A small block slides along a slot in an actuator and keeps its rod from turning. It needs a pair of identical runners, one on each side, to bear on the slot's walls.

- Slot: 7 mm wide, anodised aluminium walls.
- Block: 6.6 mm wide, with a 2.5 mm round hole in each side. One runner rests on a hole floor 1.5 mm from the slot's wall. The other is pushed outward by a 10 N spring and must move freely in its hole.
- Force on one runner: 10 N at rest, about 17 N at rated load, 26 N if the actuator is blocked.
- Motion: 16 mm strokes at up to 7 mm/s, in tiny steps for much of the time, so it must not stick or rattle.
- No regular lubrication; dry indoor air.
- 1,800 a year.

Small steps without sticking call for low friction against anodised aluminium, and without regular greasing. Acetal does that, and it turns cleanly from rod, so each runner is a plain disc faced and parted off on the lathe.

It is 1.5 mm long, exactly the distance from the hole's floor to the slot's wall. It therefore stands 0.2 mm out of the block, and 1.3 mm stays in the hole to hold it square. The diameter is 2.46 mm, which leaves 0.04 mm of play for the sprung one to slide.

A 0.15 mm chamfer keeps the running edge from digging in. The flat face left is 2.16 mm across, or 3.7 mm², so even 26 N gives only about 7 MPa, well below acetal's strength.

CAD program (build123d, mm):

```python
"""Guide pad."""

from build123d import *

PAD_D = 2.5
PAD_L = 1.5
PAD_PLAY = 0.04


def half_section(points):
    """A turned piece's half section from (radius, z) corners; a third number is the radius of the arc that ends there."""
    with BuildSketch(Plane.XZ) as section:
        with BuildLine():
            for a, b in zip(points, points[1:] + points[:1]):
                RadiusArc(a[:2], b[:2], b[2]) if len(b) > 2 else Line(a[:2], b[:2])
        make_face()
    return section.sketch


PAD_OUTSIDE = [((PAD_D - PAD_PLAY) / 2, 0), ((PAD_D - PAD_PLAY) / 2, PAD_L - 0.15), ((PAD_D - PAD_PLAY) / 2 - 0.15, PAD_L)]

with BuildPart() as pad:
    revolve(half_section([(0, 0)] + PAD_OUTSIDE + [(0, PAD_L)]))

result = pad.part
```
